Each front motor of a 13 inch quadcopter sits on one of these, left and right. Measure u outward along the arm from where its axis crosses the body's centreline at 55 degrees, and v across it, toward the rear arm.

- Motor axis at u 269.5 mm. Bases use four M3 on a 25 mm circle or four M4 on 30 mm, with a shaft retainer up to 15 mm across.
- Body plates grip the root, out to u 51.5 above and u 50.5 below.
- M4 root screws at (43.5, 0), (20.2, 4.3) and (25.6, -15.6); an M3 screw at (21.9, -4.2).
- M4 screws for braces underneath at v 10.5, u 84.5, 193.5 and 210.5.
- The opposite arm's root lies just across the centreline.
- Thrust is 40 N upward; the arm itself may let the motor rise 4 mm.
- 600 a year, light, for outdoor use.

Stiffness under thrust governs. I rout the arm from 8 mm woven carbon plate with the warp along it. The shank is 17.5 mm wide, so I = 747 mm⁴, and over 218 mm the motor rises 40 × 218³/(3 × 60,000 × 747) = 3.1 mm. At 6 mm thick it would rise 7.3 mm.

The brace screws go through lugs beside the shank, so their holes take only 0.35 mm of its width. Round the outer root screw the arm swells to 23.4 mm, which leaves 19.2 mm beside the hole, more than the plain shank.

The motor pad is 36 mm wide with a 17 mm bore. Four keyholes at 45 degrees are 3.2 mm wide at the 25 mm circle and 4.2 mm at the 30 mm circle, so both bases fit. Edge chamfers and screw lead-ins are the same on both faces. Turned over, the piece is the arm for the other side.

The model, in FreeCAD:

```python
"""Front arm."""

import math
import FreeCAD as App
import Part
from FreeCAD import Vector

ARM_T = 8
M3_HOLE = 3.2
M4_HOLE = 4.2
LEAD_IN = 0.3  # at the mouths of the frame's screw holes
ARM_ANGLE, ARM_CROSS, MOTOR_U = 55, 20.5, 269.5
SHANK_HALF, ARM_CHAMFER = 8.75, 0.6
ROOT_END, ROOT_GAP, ROOT_R = 53.5, 0.1, 2  # left and right roots meet on the centreline
SWELL_HALF, SWELL_U, BLEND_R = 11.7, (33, 39, 48, 54), 8  # the arm swells round its ear screw
MOTOR_PAD = [(-21, SHANK_HALF, 30), (-10.3, 18, 4), (11.2, 18, 20)]  # from the motor: u, v, corner radius
TIP_POINT, TIP_R = 58.5, 8.5
TIP_WINDOW = [(24, 7, 2.5), (42.5, 0, 3.3)]
MOTOR_BORE, MOTOR_M3_CIRCLE, MOTOR_M4_CIRCLE = 17, 25, 30  # outrunner bases: 4 x M3 on 25, 4 x M4 on 30
LUG_V, LUG_HALF, LUG_TOP, LUG_FOOT, LUG_R = 10.5, 16, 3.7, 11, 4
FRONT_DIAGONAL_U, FRONT_LONG_U = 84.5, (193.5, 210.5)
EAR_SCREW_U = 43.5
INNER_SCREWS = [(28.5, 19), (48, 12)]
COLUMN_Y = 15.5
COLUMN_X = (36.5, -39, -106)


def from_arm(u, v=0, fore=1, side=1):
    """The x and y of a place on an arm; fore is -1 at the rear, side is -1 on the right."""
    place = App.Rotation(Vector(0, 0, 1), ARM_ANGLE).multVec(Vector(u, v, 0))
    return fore * (ARM_CROSS + place.x), side * place.y


def to_arm(x, y):
    """The u and v of a place on the left half of the body."""
    place = App.Rotation(Vector(0, 0, 1), -ARM_ANGLE).multVec(Vector(abs(x) - ARM_CROSS, y, 0))
    return place.x, place.y


def both_sides(half):
    """The corners of a left half, followed by their mirror images."""
    return half + [(x, -y, radius) for x, y, radius in reversed(half) if y]


def outline(corners):
    """A face through corners (x, y, radius)."""
    points = [Vector(x, y, 0) for x, y, radius in corners]
    arcs = []
    for i, corner in enumerate(points):
        radius = corners[i][2]
        back = (points[i - 1] - corner).normalize()
        ahead = (points[(i + 1) % len(points)] - corner).normalize()
        half = back.getAngle(ahead) / 2
        reach = radius / math.tan(half)
        middle = corner + (back + ahead).normalize() * (radius / math.sin(half) - radius)
        arcs.append((corner + back * reach, middle, corner + ahead * reach))
    edges = []
    for arc, following in zip(arcs, arcs[1:] + arcs[:1]):
        edges += [Part.Arc(*arc).toShape(), Part.LineSegment(arc[2], following[0]).toShape()]
    return Part.Face(Part.Wire(edges))


def screw_hole(d):
    """A through hole on the z axis, with a lead-in at both mouths."""
    r = d / 2
    profile = Part.makePolygon([
        Vector(0, 0, 0), Vector(r + LEAD_IN, 0, 0), Vector(r, 0, LEAD_IN),
        Vector(r, 0, ARM_T - LEAD_IN), Vector(r + LEAD_IN, 0, ARM_T), Vector(0, 0, ARM_T), Vector(0, 0, 0)])
    return Part.Face(profile).revolve(Vector(0, 0, 0), Vector(0, 0, 1), 360)


def keyhole():
    """A keyhole along the x axis, with the motor at the origin."""
    inner, outer = MOTOR_M3_CIRCLE / 2, MOTOR_M4_CIRCLE / 2
    r, big_r = M3_HOLE / 2, M4_HOLE / 2
    neck = outer - math.sqrt(big_r**2 - r**2)
    a, b = Vector(inner, r, 0), Vector(inner, -r, 0)
    c, d = Vector(neck, -r, 0), Vector(neck, r, 0)
    wire = Part.Wire([
        Part.Arc(a, Vector(inner - r, 0, 0), b).toShape(),
        Part.LineSegment(b, c).toShape(),
        Part.Arc(c, Vector(outer + big_r, 0, 0), d).toShape(),
        Part.LineSegment(d, a).toShape()])
    return Part.Face(wire).extrude(Vector(0, 0, ARM_T))


ARM_ROOT_SCREWS = [from_arm(EAR_SCREW_U), *INNER_SCREWS]
lugs = [(FRONT_DIAGONAL_U,), FRONT_LONG_U]
column_x = COLUMN_X[0]

pad = [(MOTOR_U + u, v, radius) for u, v, radius in MOTOR_PAD]
swell = [(u, v, BLEND_R) for u, v in zip(SWELL_U, (SHANK_HALF, SWELL_HALF, SWELL_HALF, SHANK_HALF))]
sine, cosine = math.sin(math.radians(ARM_ANGLE)), math.cos(math.radians(ARM_ANGLE))
heel = ((ROOT_GAP / 2 - SHANK_HALF * cosine) / sine, SHANK_HALF, ROOT_R)
crook = ((ROOT_END - ARM_CROSS - SWELL_HALF * sine) / cosine, -SWELL_HALF, BLEND_R)
corners = [heel, *swell]
for lug in lugs:
    corners += [(lug[0] - LUG_FOOT, SHANK_HALF, BLEND_R), (lug[0] - LUG_TOP, LUG_HALF, LUG_R),
                (lug[-1] + LUG_TOP, LUG_HALF, LUG_R), (lug[-1] + LUG_FOOT, SHANK_HALF, BLEND_R)]
corners += both_sides([*pad, (MOTOR_U + TIP_POINT, 0, TIP_R)])
corners += [(u, -v, radius) for u, v, radius in swell[:1:-1]]
corners += [crook, (*to_arm(ROOT_END, ROOT_GAP / 2), ROOT_R)]

part = outline(corners).extrude(Vector(0, 0, ARM_T))
part = part.makeChamfer(ARM_CHAMFER, [e for e in part.Edges if e.BoundBox.ZLength < ARM_T / 2])

window = outline(both_sides([(MOTOR_U + u, v, radius) for u, v, radius in TIP_WINDOW]))
cuts = [window.extrude(Vector(0, 0, ARM_T))]

# bore for the shaft's retainer, and four keyholes
motor = Vector(MOTOR_U, 0, 0)
cuts.append(Part.makeCylinder(MOTOR_BORE / 2, ARM_T, motor))
for angle in (45, 135, 225, 315):
    cuts.append(keyhole().rotated(Vector(0, 0, 0), Vector(0, 0, 1), angle).translated(motor))

screws = [*[to_arm(*place) for place in ARM_ROOT_SCREWS], *[(u, LUG_V) for lug in lugs for u in lug]]
for d, places in ((M4_HOLE, screws), (M3_HOLE, [to_arm(column_x, COLUMN_Y)])):
    for u, v in places:
        cuts.append(screw_hole(d).translated(Vector(u, v, 0)))

result = part.cut(cuts)
Part.show(result)
```
